Four button cells in a toy for three-year-olds must stay shut away until an adult takes a screwdriver to them. This part closes their bay.

Measure y backwards from the body's seam, and height from the cells' axis. The opening is at least 34.7 × 13.5, with a ledge 1.9 under the body's skin. At the height of the cells' axis the skin lies at y 21.7 in the middle and curves forward to 17 at the ends. It also leans forward as it rises: in the middle, from y 23.7 at the opening's lower edge to 18.7 at the upper one. The cells are 11.6 across, lie crosswise with their axis at y 9.4, and reach 13.55 to each side. They must not rattle out of place.

A threaded insert in the middle ends at y 18.45. Its M2 × 6 screw has a head 3.8 across and 1.6 high, then a neck 1.5 across and 1.35 long. By the standard, the screw must stay with this part when undone. We need 200,000 a year.

The screw decides the middle. A boss reaches down to the insert, so tightening clamps it there and doesn't bend the plate. The head bears on a 1.2 floor at y 19.65, in a well 4.2 across, and ends about 0.5 under the skin on its axis; as the back leans, its upper edge comes level with the skin. The hole in that floor is 1.7. The M2 thread cuts its way through once at assembly; after that the 1.5 neck turns freely and the thread can't fall back out. The neck has only 0.15 of play, though, and the screw must back out 4.8 (its 6 less the floor's 1.2) to leave the insert, so the door has to rise with the screw as it is undone. If a thumb holds the door down, the thread can wind out through the groove it cut; the instructions must say to leave the door free.

The plate is ABS, 1.85 thick along y, and follows the curve of the back. Square to the skin that leaves about 1.35 at the ends; the upper corners are cut off at y 12.8 and keep about 0.8 along y. At 34.3 × 13.1 it has about 0.2 of room on each side.

Two ribs, 3.3 above and below the cells' axis, pass the insert's post and end about 0.2 short of the cells. They hold the cells down without loading the door.

The part in CadQuery (millimetres):

```python
"""Cell door, where it sits in the toy: y runs back from the body's seam, z up from the floor, so the cells' axis is at z 33.3."""

import math
import cadquery as cq

BACK = (0, 1, 0)
SIDES = (1, -1)
RIB = 1.2
DRAFT = 0.6
PLAY = 0.1
WELL = 4.2
WELL_BOSS = 6.2
KEEPER_D = 1.7
SEAM_Z, TOP_Z, FULLNESS = 9, 50, 2.35
TRUNK = [(SEAM_Z, 25.9, 23.8), (13, 26.9, 24.4), (20, 27.4, 24.5), (25, 27, 24), (29, 26.1, 23), (33.5, 24.4, 21.7), (38, 21.9, 19.8), (42, 19.1, 17.5), (46, 15.9, 14.7), (TOP_Z, 12.3, 11.7)]
CELL_H = 5.4
BAY_Y = 9.5
BAY_Z = 33.3
POST_W = 5
POST_TOP = 18.3
DOOR_W, DOOR_H, DOOR_R, DOOR_T, DOOR_TIP = 34.6, 13.4, 3, 1.9, 12.8
CONTACT_T = 0.15
CELL_X = POST_W / 2 + CONTACT_T + 0.1
DOOR_SEAT = POST_TOP + CONTACT_T + RIB


def slope(degrees=DRAFT):
    return math.tan(math.radians(degrees))


def post(d, length, y):
    """A round boss or core pin running back from y on the bay's axis, d across where it starts."""
    return cq.Solid.makeCone(d / 2, d / 2 + length * slope(), length, cq.Vector(0, y, BAY_Z), cq.Vector(*BACK))


def bar(w, h, length, y, z):
    """A rib running back from y, w by h where it starts."""
    grow = 2 * length * slope()
    return (
        cq.Workplane("XZ", origin=(0, y, z))
        .rect(w, h)
        .workplane(offset=-length)
        .rect(w + grow, h + grow)
        .loft(ruled=True)
    )


def section(z, w, d):
    """The outline of the trunk's back half at height z: w to each side, d deep. It leans in from the seam by the draft."""
    lean = slope(1.5) * d
    fine = []
    for k in range(401):
        t = k * math.pi / 400
        rise = math.sin(t) ** (2 / FULLNESS) if 0 < k < 400 else 0
        across = math.copysign(abs(math.cos(t)) ** (2 / FULLNESS), math.cos(t))
        fine.append(cq.Vector(-(w - lean * rise) * across, d * rise, z))
    run = [0]
    for a, b in zip(fine, fine[1:]):
        run.append(run[-1] + (b - a).Length)
    points = [fine[0]]
    for k in range(1, 12):
        s = run[-1] * k / 12
        i = max(j for j in range(400) if run[j] <= s)
        points.append(fine[i] + (fine[i + 1] - fine[i]) * ((s - run[i]) / (run[i + 1] - run[i])))
    points.append(fine[-1])
    ways = [cq.Vector(lean, way * d, 0).normalized() * (run[-1] / 12) for way in (1, -1)]
    curve = cq.Edge.makeSpline(points, tangents=ways, parameters=list(range(13)), scale=False)
    return cq.Wire.assembleEdges([curve, cq.Edge.makeLine(fine[-1], fine[0])])


def even(rows, count):
    """Rows at even steps, on curves that pass through the given ones and never overshoot them."""
    steps = [math.hypot(b[0] - a[0], max(abs(v - u) for u, v in zip(a[1:], b[1:]))) for a, b in zip(rows, rows[1:])]
    rates = [[(v - u) / h for u, v in zip(a, b)] for a, b, h in zip(rows, rows[1:], steps)]
    slopes = [rates[0], *([2 * p * q / (p + q) if p * q > 0 else 0 for p, q in zip(a, b)] for a, b in zip(rates, rates[1:])), rates[-1]]
    out = []
    for i in range(count):
        s, k = i * sum(steps) / (count - 1), 0
        while k < len(steps) - 1 and s > steps[k]:
            s, k = s - steps[k], k + 1
        t, h = s / steps[k], steps[k]
        out.append([(1 + 2 * t) * (1 - t) ** 2 * a + t * (1 - t) ** 2 * h * p + t * t * (3 - 2 * t) * b + t * t * (t - 1) * h * q for a, b, p, q in zip(rows[k], rows[k + 1], slopes[k], slopes[k + 1])])
    return out


trunk = cq.Solid.makeLoft([section(*row) for row in even(TRUNK, 10)])

# The door's outline, from that deep under the back outward.
grow = -1.5 * PLAY
door = (
    cq.Workplane("XZ", origin=(0, DOOR_TIP, BAY_Z))
    .rect(DOOR_W + 2 * grow, DOOR_H + 2 * grow)
    .extrude(-(26 - DOOR_TIP))
    .edges("|Y")
    .fillet(DOOR_R + grow)
    .cut(trunk.moved(cq.Location(cq.Vector(0, -(DOOR_T - PLAY / 2), 0))))
)

door = door.union(post(WELL_BOSS + 0.4, 5, DOOR_SEAT - RIB))
for s in SIDES:
    # ribs that keep the cells down
    door = door.union(bar(2 * (CELL_X + 2 * CELL_H) - 1, 1.1, 9, BAY_Y + 5.2, BAY_Z + s * (POST_W / 2 + 0.8)))
door = door.intersect(cq.Workplane(obj=trunk))

keeper = cq.Workplane("XZ", origin=(0, DOOR_SEAT, BAY_Z)).circle(KEEPER_D / 2).extrude(2, both=True)
door = door.cut(post(WELL, 4, DOOR_SEAT)).cut(keeper)

result = door
```
